Two parallel side plates form the lifting arm that carries the robot's camera head. Something has to tie them together and keep rain off the cables between them.

The origin is the lift axis, x forward, z up, with the arm lowered. The plates are 5 mm aluminium 5052 with inner faces 56 mm apart. Their upper edges run from (−38, 45) over (25, 97) to (196, 105). The lift servo between them stays still while the arm turns by 35°, and its upper corners reach 40 mm from the axis. The head's tilt axis is at (170, 72); leave x above 125 free for its yoke.

A person may push the head sideways with 100 N at the tilt axis. We build 30 arms a year, for outdoor use.

The sideways push is the load: 100 N × 185 mm = 18.5 N·m. Without a tie the two plates would lean over like a parallelogram. With plate centres 61 mm apart, the tie carries about 300 N of shear, little for a welded sheet.

I use 3 mm 5052-H32, the plates' own alloy, laser-cut 56 mm wide to fill the gap and folded once. The two legs follow the plates' upper edges, from (120, 98) to the fold at (26, 93) and down to (−33, 44). They lie about 4 mm below the edges near the fold, which leaves a corner for the weld and a lip at each side of the cover.

The rear leg's inner face stays about 52 mm from the lift axis, so it passes the servo's corners with 12 mm to spare. The front leg ends at x = 120, short of the yoke. Two tapped M4 holes lie 18 mm ahead of the fold. They go right through, so an M4 × 6 cap screw blanks each of them and keeps the rain off the cables below.

The part in FreeCAD (millimetres):

```python
"""Arm back."""

import math
import FreeCAD as App
import Part
from FreeCAD import Vector

HORN_HALF = 28


def strip(path, thickness, radius):
    """A bent sheet: it lies to the left of the (x, z) path, with that radius inside its bend."""
    start, bend, end = [Vector(x, -HORN_HALF, z) for x, z in path]
    before, after = (bend - start).normalize(), (end - bend).normalize()
    across_start = Vector(-before.z, 0, before.x)
    across_end = Vector(-after.z, 0, after.x)
    inside = bend + (across_start + across_end) * (thickness / (1 + before.dot(after)))
    section = Part.makePolygon([
        start, bend, end,
        end + across_end * thickness, inside, start + across_start * thickness,
        start,
    ])
    sheet = Part.Face(section).extrude(Vector(0, 2 * HORN_HALF, 0))
    for corner, corner_radius in ((bend, radius + thickness), (inside, radius)):
        middle = Vector(corner.x, 0, corner.z)
        edges = [e for e in sheet.Edges if (e.CenterOfMass - middle).Length < 0.01]
        sheet = sheet.makeFillet(corner_radius, edges)
    return sheet


def rounds(diameter, places, start, end):
    """Round bosses along the z of each place."""
    boss = Part.makeCylinder(diameter / 2, end - start, Vector(0, 0, start))
    return [boss.transformed(place.toMatrix()) for place in places]


ARM_BACK = [(120, 98), (26, 93), (-33, 44)]
ARM_BACK_SLOPE = math.degrees(math.atan2(ARM_BACK[0][1] - ARM_BACK[1][1], ARM_BACK[0][0] - ARM_BACK[1][0]))
BACK_STUDS = [
    App.Placement(Vector(ARM_BACK[1][0], y, ARM_BACK[1][1]), App.Rotation(Vector(0, 1, 0), -ARM_BACK_SLOPE))
    * App.Placement(Vector(18, 0, 0), App.Rotation())
    for y in (-18, 18)
]

part = strip(ARM_BACK, 3, 3)
part = part.cut(rounds(4, BACK_STUDS, -4, 1))

result = part
Part.show(result)
```
